In a DNA synthesizer, 24 lines must each open into one shared liquid path that rinses clean. This part holds that path. Datum: middle of its underside, mm.

- Below it lies a flexible film, 190 x 40, over 24 air pockets 5 across: x −78.2 to 78.2 in steps of 6.8, y alternately +6.25 and −6.25. Air at 0.4 MPa shuts a cell; venting its pocket lets the film drop.
- Above it, tube ferrules press on the top face at the same x, at y alternately +7.5 and −7.5, with about 16 MPa.
- M3 clamp screws pass at y ±14, x −81.6 to 81.6 in steps of 6.8, and at (±88, 0). They press the film with about 7 MPa.
- Liquids: acetonitrile, dichloromethane, acids, iodine, at up to 0.09 MPa.
- No blind branches.
- 40 a year.

The path is a zigzag from cell to cell, so it passes all 24 without a branch. It is 1 mm wide and 0.8 mm deep and holds 0.22 ml.

Each port is a 0.75 mm hole straight through. The channel's turn lies 2.5 mm from it, on the other side of the pocket's centre. That leaves a seat 1.6 mm wide between them, and the port stays 0.9 mm inside the pocket's edge.

The underside seals every cell, so it is milled with the channel and holes in one set-up and lapped last, to Ra 0.2. Lapping also takes off the burrs that would cut the film.

PPS with glass fibre resists these liquids and bears the ferrules' 16 MPa, under which PTFE would creep. The block is 4 mm thick, so 3.2 mm remains over the channel. Screw holes are 3.4 mm.

CAD program (CadQuery, mm):

```python
"""Main channel block."""

import math

import cadquery as cq

CLEAR_M3 = 3.4
FINE_BORE = 0.75
CHANNEL_T = 4
CHANNEL_W, CHANNEL_DEEP, WEIR_SPAN = 1, 0.8, 2.5
GALLERY_OFFSET = 6.25
MAIN = (190, 40)
CELL_PITCH = 6.8
MAIN_CELLS = 24
MAIN_ROW = [((k - (MAIN_CELLS - 1) / 2) * CELL_PITCH, 1 if k % 2 == 0 else -1) for k in range(MAIN_CELLS)]
MAIN_PORTS = [(x, side * (GALLERY_OFFSET + WEIR_SPAN / 2)) for x, side in MAIN_ROW]
MAIN_CHANNEL = [(x, side * (GALLERY_OFFSET - WEIR_SPAN / 2)) for x, side in MAIN_ROW]
MAIN_CLAMP_ROW, MAIN_CLAMP_END = 14, 88
MAIN_CLAMPS = [((k - MAIN_CELLS / 2) * CELL_PITCH, side * MAIN_CLAMP_ROW) for side in (-1, 1) for k in range(MAIN_CELLS + 1)[::-side]]
MAIN_CLAMPS += [(-MAIN_CLAMP_END, 0), (MAIN_CLAMP_END, 0)]

size = MAIN
ports = MAIN_PORTS
clamps = MAIN_CLAMPS
channels = zip(MAIN_CHANNEL, MAIN_CHANNEL[1:])

block = (
    cq.Workplane("XY")
    .rect(*size)
    .pushPoints(ports)
    .circle(FINE_BORE / 2)
    .pushPoints(clamps)
    .circle(CLEAR_M3 / 2)
    .extrude(CHANNEL_T)
)

for a, b in channels:
    dx, dy = b[0] - a[0], b[1] - a[1]
    channel = (
        cq.Workplane("XY")
        .pushPoints([((a[0] + b[0]) / 2, (a[1] + b[1]) / 2)])
        .slot2D(math.hypot(dx, dy) + CHANNEL_W, CHANNEL_W, math.degrees(math.atan2(dy, dx)))
        .extrude(CHANNEL_DEEP)
    )
    block = block.cut(channel)

result = block
```
